Please design the emitter point for a corona ionizer. It sits at ±7 kV, gives off about 40 µA in a stream of clean air, and wears by sputtering and ozone. Users wipe it with alcohol. Each bar has five, so 50,000 a year.

Its rear end stands on the floor of a brass socket, 1 mm in bore and 3 mm deep, where it is crimped. The tip belongs 22 mm ahead of that floor. Between 3.2 and 5.2 mm behind the tip, three plastic ribs centre it in a 1.06 mm circle. The air leaves through a 2.2 mm hole 1.2 mm behind the tip. All bars should start corona at the same voltage.

The point must keep its shape under sputtering and ozone, which is what tungsten does best among common metals. It is sold as drawn rod, so a 1 mm rod fits socket and ribs without turning. It is cut to 22 mm, and only the point is ground.

The cone is 2 mm long. The full diameter therefore starts 1.2 mm before the ribs, which always hold a cylinder. The cone runs from 0.2 to 1 mm across, about 23° included, slim enough to concentrate the field but not fragile.

The tip is rounded to 0.1 mm. A sharper one would start at a lower voltage when new but change quickly as it wears; a defined radius keeps needles alike. Polishing removes the grinding ridges, where corona could start off the axis.

The model, in OpenSCAD:

```openscad
// Needle.

$fn = 96;

NEEDLE_D = 1;
NEEDLE_L = 22;
NEEDLE_POINT = 2;
NEEDLE_R = 0.1;

// The tip's rounding runs from the flat end into the cone.
slope = atan2(NEEDLE_POINT, NEEDLE_D / 2 - NEEDLE_R);
flat_r = NEEDLE_R - NEEDLE_R * tan(slope / 2);
steps = 24;

// Revolves an outline of (radius, height) about z.
module turned(outline) {
    rotate_extrude() polygon(outline);
}

turned(concat(
    [[0, 0]],
    [for (i = [0 : steps])
        let (a = -90 + slope * i / steps)
        [flat_r + NEEDLE_R * cos(a), NEEDLE_R + NEEDLE_R * sin(a)]],
    [[NEEDLE_D / 2, NEEDLE_POINT], [NEEDLE_D / 2, NEEDLE_L], [0, NEEDLE_L]]
));
```
